A small gear that links a clock's minute and hour hands needs a fixed axle on the movement's front plate. Positions are from the plate's front face, forward positive.

- The plate is brass, 1.5 mm thick, with a 2.0 mm hole for the axle.
- Behind the plate, a wheel turns with its front face at -3.8 mm.
- The gear has a 2.0 mm bore and lies from 0.1 to 6.5 mm. It turns once in three hours and must run freely.
- A loose washer, 0.5 mm thick, follows the gear with 0.1 mm of play. A standard 1.5 mm E-clip, 0.4 mm thick, keeps both on.
- When the hands are forced, the gear pushes sideways with 2 N, 5.3 mm in front of the plate.
- It must not loosen or pull out forwards. 20,000 a year.

What could go wrong here is the axle creeping out of thin brass, so it goes in from behind with a flange. The flange is 3.5 mm across and 0.8 mm thick. It stops any forward pull and still leaves 1.5 mm to the wheel behind. Through the plate the shank is 2.05 mm, a press fit of 0.05 mm in the hole.

In front it drops to 1.95 mm, which gives the gear 0.05 mm of running play. A groove, 1.5 mm across and 0.45 mm wide, starts at 7.1 mm, just where the washer ends. Another 0.85 mm of shank beyond it backs the clip.

Bending is mild: 2 N × 5.3 mm on a 1.95 mm shank is about 15 MPa. Hardening would add nothing at one turn in three hours, so I turn it from free-cutting steel, 11SMnPb30, complete from bar.

CAD program (OpenSCAD, mm):

```openscad
// Minute stud. Its axis is z, forward positive; the plate's front face lies at z = FRONT = 28.5.

$fn = 96;

PLAY = 0.05;
EDGE = 0.15;
TIGHT = 0.05;
WASHER_T = 0.5;
PLATE_T = 1.5;
GAP = 27;
FRONT = GAP + PLATE_T;

PIVOT = 2;

MINUTE_CLIP_Z = 35 + 0.1 + WASHER_T;  // the gear's front end, its play and the washer, whose rim also keeps the hour hand's wheel from sliding forward off the gear
MINUTE_STUD = [
    [0, GAP - 0.8],
    [3.5, GAP],
    [PIVOT + TIGHT, FRONT],
    [PIVOT - PLAY, MINUTE_CLIP_Z],
    [1.5, MINUTE_CLIP_Z + 0.45],
    [PIVOT - PLAY, MINUTE_CLIP_Z + 1.3]
];

// The [radius, z] corners of a turned piece, with its two ends chamfered.
function contour(rows) =
    let (
        points = [
            for (i = [1 : len(rows) - 1])
                for (z = [rows[i - 1][1], rows[i][1]])
                    [rows[i][0] / 2, z]
        ],
        last = len(points) - 1,
        r0 = points[0][0],
        z0 = points[0][1],
        r1 = points[last][0],
        z1 = points[last][1]
    )
    concat(
        [[r0 - EDGE, z0], [r0, z0 + EDGE]],
        [for (i = [1 : last - 1]) points[i]],
        [[r1, z1 - EDGE], [r1 - EDGE, z1]]
    );

rows = MINUTE_STUD;

rotate_extrude()
    polygon(concat(
        [[0, rows[len(rows) - 1][1]], [0, rows[0][1]]],
        contour(rows)
    ));
```
